Inside a bottle-spraying machine, slender uprights help to hang a fixed deck from the roof. Each stands between two 5 mm shoe plates whose facing sides are 683 mm apart, and is fixed to both. On each shoe, from its front edge, M5 screws with 8.5 mm heads sit at 88 and 146 mm, on the plate's middle line; the upright stands between them, its axis 118 mm from the front edge and 9 mm from the middle line towards the inner edge, and a hex key must still reach both. The shoe is 45 mm wide, and the spray head passes close to its inner edge, so nothing may stand out beyond that edge. In the worst case one upright takes the whole of a 300 N lean on the deck, as a pull or a push. Glaze mist covers it and is washed off. Forty are needed a year.

Room decides the size here. The screw centres are 58 mm apart, so a 25 mm square tube leaves 11 mm or more to each screw head, enough for a key. It also fits on the 45 mm shoe without reaching past the edge where the head travels. Its inner face is only 1 mm inside that edge, so the weld there must be a small bead that stays within the 1 mm.

The load hardly matters. With 2 mm walls and rounded corners the tube has about 177 mm², so 300 N is under 2 MPa. For a pin-ended strut 683 mm long, Euler's formula gives π² × 193,000 × 15,350 / 683² = 63 kN, but the steel yields before that, at 177 × 205 = 36 kN. The strut would fail somewhat below 36 kN, still far above 300 N. The 2 mm wall is there for the TIG welds at both ends.

It is 304 box section, cut square to 683 mm, with no holes. The shoes cover both ends and the welds run all round, so glaze and wash water stay out of the tube. The smooth outside wipes clean.

The model, in CadQuery:

```python
"""Slim post. x and y are from its own axis; z is the height above the machine's floor, so it runs from 852, on the lower shoe, to 1535, under the upper one."""

import cadquery as cq

TUBE_WALL = 2
ROOF_Z = 1540
SLIM_POST = 25
SHOE_T = 5
DECK_Z = 842
DECK_T = 5


def box_tube(z, w, h, wall, length):
    """Box section standing on height z."""
    outer = (
        cq.Workplane("XY", origin=(0, 0, z))
        .rect(w, h)
        .extrude(length)
        .edges("|Z")
        .fillet(wall + 1)
    )
    inner = (
        cq.Workplane("XY", origin=(0, 0, z))
        .rect(w - 2 * wall, h - 2 * wall)
        .extrude(length)
        .edges("|Z")
        .fillet(1)
    )
    return outer.cut(inner)


size = SLIM_POST
low = DECK_Z + DECK_T + SHOE_T
high = ROOF_Z - SHOE_T

result = box_tube(low, size, size, TUBE_WALL, high - low)
```
